Inside a robot's left arm, this member carries one side of a serving tray. Measure from the elbow, where its axis crosses that of the upper arm: a vertical steel tube, 25 x 25 x 1.5 mm, to which it is joined for good at 90°.

Two round bars of 16 mm diameter cross to the other arm, 205 and 335 mm ahead of the elbow. They enter from the inner side, are held endways by this member, and must not show or pass through outside. They are fitted while the arms are bolted on.

Beyond 375 mm the space belongs to a sensor and its cable. With a full tray and a person leaning on one end of its front rim, the elbow sees up to 80 N m. We need 200 a year, coated after joining.

The natural choice is the upper arm's own stock: 25 x 25 x 1.5 mm square tube in S235. Both ends are then sawn to 45° at the elbow and meet in a plain mitre with weld all round. The section modulus is about 1,000 mm³, so 80 N m gives about 80 MPa.

Only the inner wall is drilled, at 205 and 335 mm. The bars pass through it and stop against the outer wall, which traps them between the arms without any fastener. The holes are 16.5 mm, and the half millimetre lets the bars enter while the second arm is brought up.

The tube ends 356 mm from the elbow. That leaves about 13 mm of wall beyond the front hole and stays clear of the sensor's cable.

The part in CadQuery (millimetres):

```python
"""Left forearm tube. From the elbow's mitre forward; the carrier bars enter by its inner wall and end at its outer one.

The origin is the elbow, where the two tubes' axes cross; z runs forward, y up and x outward.
SHOULDER_Y, BAR_Y and ARM_TUBE_END are places on the robot, whose own y runs to the rear and has the elbow at -10."""

import cadquery as cq

SHOULDER_Y = -10
ARM_TUBE, ARM_TUBE_WALL, ARM_TUBE_END = 25, 1.5, -366
BAR_HOLE_D = 16.5
BAR_Y = (-345, -215)


def square_tube(size, wall, start, end):
    """A length along z."""
    plane = cq.Workplane("XY", origin=(0, 0, start))
    bore_size = size - 2 * wall
    outside = plane.rect(size, size).extrude(end - start).edges("|Z").fillet(1.5 * wall)
    bore = plane.rect(bore_size, bore_size).extrude(end - start).edges("|Z").fillet(0.5 * wall)
    return outside.cut(bore)


FOREARM_TUBE_L = SHOULDER_Y - ARM_TUBE_END
BAR_HOLES = [SHOULDER_Y - y for y in BAR_Y]

mitre = (
    cq.Workplane("YZ")
    .polyline([
        (-2 * ARM_TUBE, -2 * ARM_TUBE),
        (2 * ARM_TUBE, -2 * ARM_TUBE),
        (2 * ARM_TUBE, 2 * ARM_TUBE),
    ])
    .close()
    .extrude(ARM_TUBE, both=True)
)
bar_holes = (
    cq.Workplane("YZ")
    .pushPoints([(0, z) for z in BAR_HOLES])
    .circle(BAR_HOLE_D / 2)
    .extrude(-ARM_TUBE)
)

result = (
    square_tube(ARM_TUBE, ARM_TUBE_WALL, -ARM_TUBE, FOREARM_TUBE_L)
    .cut(mitre)
    .cut(bar_holes)
)
```
